Please keep the batteries from sliding sideways off the robot. The pack weighs 23 kg and stands on the deck under a light cover, which must not take its side loads. Two stops on each side share them, 66 and 102 mm from the pack's middle; reckon with 3 g, so 410 N on the nearer stop.

Zero is the deck's top edge. The deck is 12 mm thick aluminium. The pack's side stands 5 mm in from the edge, and its straight wall runs from 4 to 24 mm above the deck. The cover's skirt comes down flush with the deck's edge and ends 16 mm above the deck. Countersunk M5 heads, 11.2 across, lie in the deck 5 mm in from the edge and 84 mm apart; each stop sits midway between two. The deck's top must not get more holes, because rain would find them. We build 100 robots a year, so 400 stops.

With the deck's top ruled out, the stop hangs on its edge. It is a small step-shaped block of 6061-T6, milled from bar.

A 4 mm wall covers the deck's edge, with two 4.5 mm holes for M4 screws, 40 mm apart and 6 mm below the top. Above the deck the block steps 4.5 mm inward, which leaves 0.5 mm to the pack. It rises 15 mm, so it bears on 11 mm of the battery's wall and stays 1 mm below the cover's skirt.

It is 68 mm long, which clears the deck's screw heads by 2.4 mm at each end.

A 410 N push tips it about its lower edge. The screws then hold 410 × 21.5 / 6 = 1.5 kN, or 0.7 kN each, which M4 bears easily. The wall sees about 40 MPa at the screw holes, its weakest section.

CAD program (CadQuery, mm):

```python
"""Battery stop. z outward from the deck's edge, y up, with the deck's top at y = 124. Four of them take the pack's side loads off the cover and its latches."""

import cadquery as cq

CLEAR = {3: 3.4, 4: 4.5, 5: 5.5, 6: 6.6, 8: 9, 10: 11}


def grid_of(xs, ys):
    return [(x, y) for x in xs for y in ys]


def both(v):
    return (-v, v)


HULL_HALF = 102
DECK_UNDER = 112
DECK_T = 12
DECK_TOP = DECK_UNDER + DECK_T
BATTERY = (272, 97, 138)
SIDE_STOP, SIDE_STOP_SCREWS = (68, 4, 15), grid_of(both(20), [DECK_TOP - DECK_T / 2])  # length, wall on the deck's edge, height over the deck

(length, t, h), inner = SIDE_STOP, BATTERY[1] + 0.5 - HULL_HALF
top = DECK_TOP + h
stop = (
    cq.Workplane("YZ")
    .polyline([(DECK_UNDER, 0), (DECK_TOP, 0), (DECK_TOP, inner), (top, inner), (top, t), (DECK_UNDER, t)])
    .close()
    .extrude(length / 2, both=True)
)
screws = cq.Workplane("XY").pushPoints(SIDE_STOP_SCREWS).circle(CLEAR[4] / 2).extrude(t)

result = stop.cut(screws)
```
